A shaft takes the drive from a model tank's gearbox out to its track sprocket.

Datum: the hull's middle; distances run outward along the shaft.

- Bushes: 5 mm bore from 22.0 to 27.0, and 8 mm bore from 52.5 to 60.5. The gearbox is closed inboard, so the shaft enters from outside.
- Output gear from 46.4 to 52.2, D-bore 7.06 mm with its flat 2.58 mm from the axis. It must stay in place lengthways.
- Sprocket hub from 80.5 to 95.5, D-bore 7.0 mm with its flat at 2.55 mm. A 1 mm thrust ring of 7 mm bore lies inboard of it. An M3 screw and washer clamp the hub from outside.
- Another gear passes 3.7 mm from the axis between 40.8 and 44.8.
- 3.4 N·m at stall, with 137 N of track pull at 88.
- 6,000 a year.

Because it goes in from outside, the shaft steps down toward its inner end: 8, 7, 6 and 5 mm, each less 0.03 mm of play. It is turned from C45 steel, hardened and tempered, with both journals ground.

At the outer bush the track's pull bends it with 137 × 27.5 = 3.8 N·m, or 76 MPa on 8 mm. The clip's groove is stressed more, because the inner bush holds the shaft's other end. The bushes' middles are 32 mm apart, so the pull puts 137 × 31.5 / 32 = 135 N on the inner one. The gear's teeth, 12.6 mm from the axis, push with 287 N at 48.9 and add at most 287 × 7.6 / 32 = 68 N. At the groove, 21.9 mm from the inner bush's middle, that makes 203 × 21.9 = 4.4 N·m, or about 270 MPa on the 5.5 mm circle that fits inside groove and flat. C45 in this state yields at about 490 MPa, so the shaft holds at stall. Torque runs only from gear to sprocket. On the D-section it gives about 80 MPa, reckoned on the 6 mm circle that fits inside.

The flats for gear and sprocket face the same way and are milled in one set-up. The gear stops against the 8 mm step, and a groove on its other side takes an E-clip. The 6 mm waist clears the passing gear by 0.7 mm; the last 0.3 mm of that gear's width runs 0.2 mm from the 7 mm step.

At the outer end a second step carries the thrust ring. The shaft ends 0.4 mm inside the sprocket's hub, so the screw in its M3 thread clamps the hub and not the shaft.

The part in CadQuery (millimetres):

```python
"""Output shaft. z = 0 is the middle of the hull."""

from math import radians, tan
import cadquery as cq

PLAY = 0.03
TAP_DRILL = {2: 1.6, 3: 2.5, 4: 3.3, 5: 4.2}
TRACK_Y = 88
SPROCKET_FLOOR = 7.5
THRUST_RING = (7, 13, 1)
SHEET = 1.52
INNER_Y, OUTER_Y = 23.5, 56  # outside faces of the two side plates
GEAR_FLOAT = 0.25
OUTPUT_W = 5
BUSHES = {"inner": (5, 9, 5, 13), "outer": (8, 12, 8, 16)}  # bore, outside, length, flange
BUSH_FLANGE = 2
OUTPUT_END = OUTER_Y - SHEET - BUSH_FLANGE - GEAR_FLOAT  # outer face of the output gear
OUTPUT_L = OUTPUT_W + 0.8
SHAFT_SEAT = 7, 2.55  # of output gear and sprocket: diameter, and axis to flat
SHAFT_WAIST = 6  # where the last compound gear passes
CLIP_GROOVE, CLIP_D, CLIP_T = 6, 12, 0.7  # E-clip DIN 6799 6


def spun(*profile):
    """A solid turned about z from (radius, z) corners."""
    return cq.Workplane("XZ").polyline(profile).close().revolve(360, (0, 0, 0), (0, 1, 0))


def ring(bore, d, height):
    return cq.Workplane("XY").circle(d / 2).circle(bore / 2).extrude(height)


def tapped_hole(tap, tap_depth, depth, angle=118):
    """A drilled and tapped hole, down from z = 0; angle: the drill's point."""
    r = TAP_DRILL[tap] / 2
    point = r * tan(radians(90 - angle / 2))
    return spun((0, 0), (tap / 2, 0), (tap / 2, -tap_depth), (r, -tap_depth), (r, -depth), (0, -depth - point))


def stepped(steps):
    """A pin or shaft from its (diameter, start, end) steps, chamfered at both ends."""
    corners = [(d / 2, z) for d, start, end in steps for z in (start, end)]
    shaft = spun((0, steps[0][1]), *corners, (0, steps[-1][2]))
    return shaft.faces("<Z or >Z").edges().chamfer(0.3)


SHAFT_END = TRACK_Y + SPROCKET_FLOOR - 0.4
CLIP_Y = OUTPUT_END - OUTPUT_L - CLIP_T - 0.05
SHOULDERS = INNER_Y - 1.5, INNER_Y + SHEET + BUSH_FLANGE + GEAR_FLOAT, CLIP_Y - 1.2, OUTPUT_END, TRACK_Y - SPROCKET_FLOOR - THRUST_RING[2], SHAFT_END
SHAFT_STEPS = [(d - PLAY, start, end) for d, start, end in zip(
    (BUSHES["inner"][0], SHAFT_WAIST, SHAFT_SEAT[0], BUSHES["outer"][0], SHAFT_SEAT[0]), SHOULDERS, SHOULDERS[1:])]
SHAFT_FLAT, SHAFT_FLATS = SHAFT_SEAT[1] - PLAY / 2, [(SHOULDERS[1], OUTPUT_END), SHOULDERS[-2:]]

shaft = stepped(SHAFT_STEPS)
for start, end in SHAFT_FLATS:
    shaft = shaft.cut(
        cq.Workplane("XY", origin=(SHAFT_FLAT, 0, start))
        .box(SHAFT_SEAT[0], SHAFT_SEAT[0], end - start, centered=(False, True, False))
    )
shaft = shaft.cut(ring(CLIP_GROOVE, CLIP_D, CLIP_T + 0.05).translate((0, 0, CLIP_Y)))

result = shaft.cut(tapped_hole(tap=3, tap_depth=8, depth=10).translate((0, 0, SHAFT_END)))
```
